A cover is wanted for the foot of a suction pool cleaner. It closes off the front and sides, and brings water to two relief inlets from the sides. Heights are from the floor, x rearward from the foot's axis.

The foot's deck is at 31.5 mm. Its inlets, 16 × 7 mm, lie at x = −3, y = ±39. Two posts, cross-shaped and 10 mm across, stand at x = −26, y = ±43.5, up to 46 mm. A ballast well at x = −60, about 30 mm across, reaches 48.6 mm. The body's column, 40 mm wide, stands on the deck from x = −42 to 40 and leans rearward at 45°, with a 3.4 mm keel up its front. On each side the column has a barb 0.8 mm proud of a 40.3 mm gap. The barb runs from x = 14 to 38; its underside is at 83.8 mm at x = 14 and climbs rearward at 19°. Behind it, from x = 42 to 54, a ledge to carry the cover stands 2 mm proud of the gap; its top is at 90.4 mm at x = 42 and climbs alike.

Below, a skirt turns; it reaches 15 mm high out to a radius of 165 mm. Expect knocks at the sides. No screws can be reached here. 30,000 a year.

One PP moulding makes the nose and both side scoops. PP bends without cracking, which the snaps and the knocks ask for. The wall is 2.2 mm, and all hollows open downward, so a two-plate mould does it without slides.

The nose reaches 100 mm ahead of the axis. The scoops span about 320 mm and are open below, so the relief inlets draw from under them. They narrow toward the tips, and the lower edges rise outward, clear of the turning skirt.

A knock at a tip has a lever of 160 mm and tries to twist the cover. So each scoop has a socket that grips the top 7 mm of its post with 0.1 mm of clearance. Behind, the deck splits into two horns, 40.3 mm apart, that lie along the column, over its ledges, and snap under its barbs. A notch lets the keel through, and a rib inside the nose rests on the ballast well, so a push from above goes into the foot.

The model, in CadQuery:

```python
"""Wings. z = 0 lies 4 mm above the floor."""

import math
import cadquery as cq

WALL = 2.5
DRAFT = 1
PLAY = 0.2
LEAD_IN = 0.6
SKIRT_R = 60
DECK_Z = 27.5
POST_AT, POST, POST_TOP, POST_GRIP = (-26, 43.5), 10, 42, 7     # a post under each wing keeps it from turning
BALLAST_X, BALLAST_Z, BALLAST_D, BALLAST_LENGTH = -60, 14, 25, 30
WELL_TOP = BALLAST_Z + BALLAST_LENGTH + 0.6
BOX_HALF_WIDTH = 20
BOX_ROUND = 4
KEEL_THICK = 3.4
WING_WALL = 2.2
COWL = [(-100.5, 4, 10, 3, 4, 0), (-99.5, 11, 19, 9, 12, 0), (-96.5, 18, 28, 15, 20, 0), (-92, 23.5, 35.5, 20, 27, 0), (-85, 28.5, 42.5, 24, 32, 0),
        (-73, 34, 49.5, 28, 36, 0), (-55, 35, 56.5, 25, 32, 0), (-35, 31, 63.5, 13, 14, 1.5), (-10, 29, 71.5, 5, 5, 4.5), (15, 28.5, 80, 4, 4, 5),
        (40, 27.5, 88.5, 4, 4, 5), (65, 25, 97, 4, 4, 5)]     # x, half width, top, the shoulder's width and height, the deck's dip
COWL_EDGE = [(-110, 14.5), (-92, 15), (-72, 18.5), (-50, 24), (-25, DECK_Z)]
WING_ROOT_Y, WING_TIP_Y, WING_TIP_Z, WING_FOOT_Z, WING_BLEND = 20, 160, 30.5, 8, 6
WING_ROOT = [(-79, 21), (-73, 34), (-62, 45), (-46, 50), (-25, 47), (-5, 39), (7, 35.5), (13, 33.5), (16, 27)]
WING_TIP = [(-22, 25), (-17, 33.5), (-10, 40), (-1, 44), (8, 45), (17, 42), (24, 37), (30, 34.5), (33, 29)]
WING_PANEL = [(-66, 25), (-25, 116), (-2, 133), (12, 114), (-3, 25)]
WING_RIB = [(-55, 44), (-6, 149)]
PANEL_RISE, WING_RIB_RISE, WING_RIB_WIDTH = 0.9, 1.9, 1.4
GILL = [(-36, 58), (-25, 53), (-12, 50.5), (6, 51), (24, 56.5), (43, 69.5), (55, 84), (61, 95)]    # x, z
GILL_PLAN = [(-35, 28), (-18, 35), (10, 37), (38, 33), (59, 23.5)]
SLOT_FROM, SLOT_HALF_WIDTH, KEEL_NOTCH = -4, BOX_HALF_WIDTH + 0.15, 11.5
FAR = 400


def slope(degrees):
    return math.tan(math.radians(degrees))


def smooth(rows, count):
    """Rows at even steps, on curves that pass through the given ones and never overshoot them."""
    steps = [math.dist(a[:3], b[:3]) for a, b in zip(rows, rows[1:])]
    rates = [[(v - u) / h for u, v in zip(a, b)] for a, b, h in zip(rows, rows[1:], steps)]
    slopes = [rates[0], *([2 * p * q / (p + q) if p * q > 0 else 0 for p, q in zip(a, b)] for a, b in zip(rates, rates[1:])), rates[-1]]
    out = []
    for i in range(count):
        s, k = i * sum(steps) / (count - 1), 0
        while k < len(steps) - 1 and s > steps[k]:
            s, k = s - steps[k], k + 1
        t, h = s / steps[k], steps[k]
        out.append([(1 + 2 * t) * (1 - t) ** 2 * a + t * (1 - t) ** 2 * h * p + t * t * (3 - 2 * t) * b + t * t * (t - 1) * h * q
                    for a, b, p, q in zip(rows[k], rows[k + 1], slopes[k], slopes[k + 1])])
    return out


def chords(points):
    """The length of the polyline up to each of its points."""
    steps = [0.0]
    for a, b in zip(points, points[1:]):
        steps.append(steps[-1] + math.dist(a, b))
    return steps


def turned(*points):
    """A solid of revolution about z, from its (radius, z) corners."""
    return cq.Workplane("XZ").polyline(points).close().revolve(360, (0, 0, 0), (0, 1, 0))


def both_sides(part):
    return [part, part.mirror("XZ")]


def cowl_section(x, half, top, shoulder_y, shoulder_z, dip, floor):
    """A dished deck, two round shoulders and leaning sides."""
    k, knee, crest = 0.55, top - shoulder_z, half - shoulder_y
    lean = slope(2 * DRAFT)
    edges = []
    for side in (1, -1):
        point = lambda y, z: cq.Vector(x, side * y, z)
        edges += [cq.Edge.makeLine(point(half + (knee - floor) * lean, floor), point(half, knee)),
                  cq.Edge.makeBezier([point(half, knee), point(half - k * shoulder_z * lean, knee + k * shoulder_z), point(crest + k * shoulder_y, top), point(crest, top)]),
                  cq.Edge.makeBezier([point(crest, top), point(0.6 * crest, top), point(0.4 * crest, top - dip), point(0, top - dip)])][::side]
    return cq.Wire.assembleEdges([*edges, cq.Edge.makeLine(edges[-1].startPoint(), edges[0].startPoint())])


def cowl(wall=0):
    rows = smooth(COWL, 26)
    sections = []
    for k, (x, half, top, shoulder_y, shoulder_z, dip) in enumerate(rows):
        before, after = rows[max(k - 1, 0)], rows[min(k + 1, len(rows) - 1)]
        rise = math.atan2(after[2] - before[2], after[0] - before[0])
        back, down = wall * math.sin(rise), wall * math.cos(rise)
        inward = wall * math.cos(math.atan2(after[1] - before[1], after[0] - before[0]))
        sections.append(cowl_section(x + back, half - inward, top - down, shoulder_y - inward, shoulder_z - down, dip, 2 - wall))
    return cq.Workplane(obj=cq.Solid.makeLoft(sections))


def wing_section(points, y, wall):
    """An arch on two leaning legs."""
    up = cq.Vector(slope(4), 0, 1)
    down = cq.Vector(up.x, 0, -1)
    spots = [cq.Vector(x, y, z) for x, z in points]
    along = chords(points)
    arch = cq.Edge.makeSpline(spots, [up, down], parameters=along)
    moved = [p + arch.tangentAt(u, mode="parameter").cross(cq.Vector(0, 1, 0)) * -wall for p, u in zip(spots, along)]
    steps = chords(WING_TIP)
    ways = [up.normalized() * ((moved[1] - moved[0]).Length / steps[1]), down.normalized() * ((moved[-1] - moved[-2]).Length / (steps[-1] - steps[-2]))]
    arch = cq.Edge.makeSpline(moved, ways, parameters=steps, scale=False)
    feet = moved[0] - up * (moved[0].z - WING_FOOT_Z + wall), moved[-1] + down * (moved[-1].z - WING_FOOT_Z + wall)
    return cq.Wire.assembleEdges([cq.Edge.makeLine(feet[0], moved[0]), arch, cq.Edge.makeLine(moved[-1], feet[1]), cq.Edge.makeLine(feet[1], feet[0])])


def wing(wall=0):
    """One scoop, wall inside its outer face."""
    return cq.Workplane(obj=cq.Solid.makeLoft([wing_section(WING_ROOT, WING_ROOT_Y - wall / 2, wall),
                                               wing_section(WING_TIP, WING_TIP_Y + 2 + wall / 2, wall)]))


def under_gill(drop, margin):
    """All that lies under the gills, the lips over the side openings above the scoops, within their plan."""
    steps = chords(GILL)
    line = cq.Edge.makeSpline([cq.Vector(x, z, 0) for x, z in GILL], parameters=steps)
    ways = [line.tangentAt(u, mode="parameter") for u in steps]
    points = [(x + way.y * drop, z - way.x * drop) for (x, z), way in zip(GILL, ways)]
    plan = [(x, y + margin) for x, y in GILL_PLAN]
    sections = []
    for z, spread in ((5 - drop, 1.2), (110, -1)):
        grown = [(plan[0][0] - spread - margin, plan[0][1] + spread), *((x, y + spread) for x, y in plan[1:-1]), (plan[-1][0] + 10 * margin, plan[-1][1] + spread + margin)]
        other = [(x, -y) for x, y in reversed(grown)]
        sections.append(cq.Workplane(origin=(0, 0, z)).spline(grown).lineTo(*other[0]).spline(other[1:], includeCurrent=True).close().val())
    solid = cq.Workplane(obj=cq.Solid.makeLoft(sections))
    if margin:
        solid = solid.union(cq.Workplane(origin=(GILL_PLAN[-2][0], 0, 4 - drop))
                            .box(FAR / 8, 2 * GILL_PLAN[2][1], FAR / 4, centered=(False, True, False)))
    below = (
        cq.Workplane("XZ")
        .spline(points)
        .lineTo(FAR / 4, points[-1][1])
        .lineTo(FAR / 4, 0)
        .lineTo(-FAR / 8, 0)
        .lineTo(-FAR / 8, points[0][1])
        .close()
        .extrude(FAR / 4, both=True)
    )
    return solid.intersect(below)


def wings_skin():
    panel = (
        cq.Workplane()
        .spline(WING_PANEL[1:4], tangents=[cq.Vector(WING_PANEL[1]) - cq.Vector(WING_PANEL[0]), cq.Vector(WING_PANEL[4]) - cq.Vector(WING_PANEL[3])])
        .lineTo(*WING_PANEL[4])
        .lineTo(*WING_PANEL[0])
        .close()
        .extrude(FAR / 4)
        .intersect(wing(-PANEL_RISE))
    )
    (x0, y0), (x1, y1) = WING_RIB
    rib = (
        cq.Workplane(origin=((x0 + x1) / 2, (y0 + y1) / 2, 0))
        .slot2D(math.dist(*WING_RIB) + WING_RIB_WIDTH, WING_RIB_WIDTH, math.degrees(math.atan2(y1 - y0, x1 - x0)))
        .extrude(FAR / 4)
        .intersect(wing(-WING_RIB_RISE))
    )
    skin = cowl()
    for side, scoop in zip((1, -1), both_sides(wing())):
        # the seam between the scoop and the cowl, but for its foot
        seam = cq.selectors.BoxSelector((-80, side * 15, WING_FOOT_Z + 1), (25, side * 45, 55))
        skin = skin.union(scoop).edges(seam).fillet(WING_BLEND)
    for part in both_sides(panel) + both_sides(rib):
        skin = skin.union(part)
    for side in (1, -1):
        tip = cq.Plane(origin=(0, side * WING_TIP_Y, WING_TIP_Z), xDir=(1, 0, 0), normal=(0, side, slope(3)))
        skin = skin.cut(cq.Workplane(tip).rect(FAR, FAR).extrude(FAR / 4))
    return skin.union(under_gill(0, 0))


def wings_rooms():
    """What hollows the wings from below."""
    edge = (
        cq.Workplane("XZ")
        .spline(COWL_EDGE, tangents=[(1, 0), (1, 0)])
        .lineTo(FAR / 2, DECK_Z)
        .lineTo(FAR / 2, -10)
        .lineTo(-FAR / 2, -10)
        .lineTo(-FAR / 2, COWL_EDGE[0][1])
        .close()
        .extrude(FAR / 2, both=True)
    )
    tip = (
        cq.Workplane("YZ")
        .polyline([(SKIRT_R, COWL_EDGE[2][1]), (FAR / 2, WING_TIP_Z + 4), (FAR / 2, 0), (SKIRT_R, 0)])
        .close()
        .extrude(FAR / 4, both=True)
    )
    # the body's column and its keel rise through the deck
    slot_at = (SLOT_FROM, 0, DECK_Z - 10)
    slot = (
        cq.Workplane(origin=slot_at)
        .box(FAR / 2, 2 * SLOT_HALF_WIDTH, 90, centered=(False, True, False))
        .edges("|Z")
        .fillet(BOX_ROUND)
        .union(cq.Workplane(origin=slot_at).box(2 * KEEL_NOTCH, KEEL_THICK + 3 * PLAY, 90, centered=(True, True, False)))
    )
    # a rib rests on the rim of the ballast's well
    rib = (
        cq.Workplane("XZ", origin=(BALLAST_X, 0, WELL_TOP))
        .polyline([(-0.6, 0), (0.6, 0), (0.9, 15), (-0.9, 15)])
        .close()
        .extrude(BALLAST_D / 2 + WALL, both=True)
    )
    hollow = cowl(WING_WALL).cut(rib)
    # a socket for the foot's post
    r, mouth = POST / 2 + 0.1, POST_TOP - POST_GRIP
    socket = turned((r + LEAD_IN, mouth), (r + 1.5, mouth), (r + 2.1, 2 * POST_TOP), (r - 0.5, 2 * POST_TOP), (r, mouth + LEAD_IN))
    scoop = wing(WING_WALL).cut(socket.translate((*POST_AT, 0)))
    return [edge, *both_sides(tip), hollow, slot, *both_sides(scoop), under_gill(WING_WALL, LEAD_IN)]


wings = wings_skin()
for room in wings_rooms():
    wings = wings.cut(room)

result = wings
```
